This ring carries the flux of a 100/5 A metering transformer. Its magnetising current is the meter's error, so it is bounded on both sides.

1. At 50 Hz and 54 mV a turn, it takes 1.2 to 1.7 ampere-turns; at 11 mV, 0.5 at most.
2. It sits in two insulating cups that close over it from each end. Six ribs in each cup centre it by a 39 mm bore.
3. The cups leave 64.9 mm for its outside diameter at their floors.
4. Their floors must rest on its end faces before their rims meet, which takes a height over 38.6 mm. No more than 40 mm is free.
5. Mass 0.65 kg at most.
6. Air at -5 to 50 °C; 30,000 a year.

The excitation limit rules out any joint in the flux path, so the core is one strip of grain-oriented steel wound into a ring, with the flux along the grain all the way round. Both strip ends are tack welded. An anneal then removes the winding stress, which would raise the magnetising current, and varnish locks the layers.

The bore is 39 mm to suit the ribs. An outside of 64.5 mm and a height of 39 mm nearly fill the room: 12.75 x 39 mm, or 472 mm² of steel at a fill of 0.95. At 54 mV a turn that is 0.054 / (4.44 x 50 x 0.000472) = 0.52 T. The mean path is 163 mm, so 1.7 ampere-turns allow 10.4 A/m. Ordinary oriented steel is close to that, so each core is measured.

The mass is about 0.59 kg. The edges are rounded to 0.3 mm.

CAD program (OpenSCAD, mm):

```openscad
// Core.

$fn = 192;

core_id = 39;
core_od = 64.5;
core_h = 39;  // with the two diameters, 4.7 cm2 net: 0.52 T at 54 mV a turn and 50 Hz
core_edge = 0.3;

module core() {
    rotate_extrude()
        translate([core_id / 2, -core_h / 2])
            offset(r = core_edge, $fn = 48)
                translate([core_edge, core_edge])
                    square([(core_od - core_id) / 2 - 2 * core_edge, core_h - 2 * core_edge]);
}

core();
```
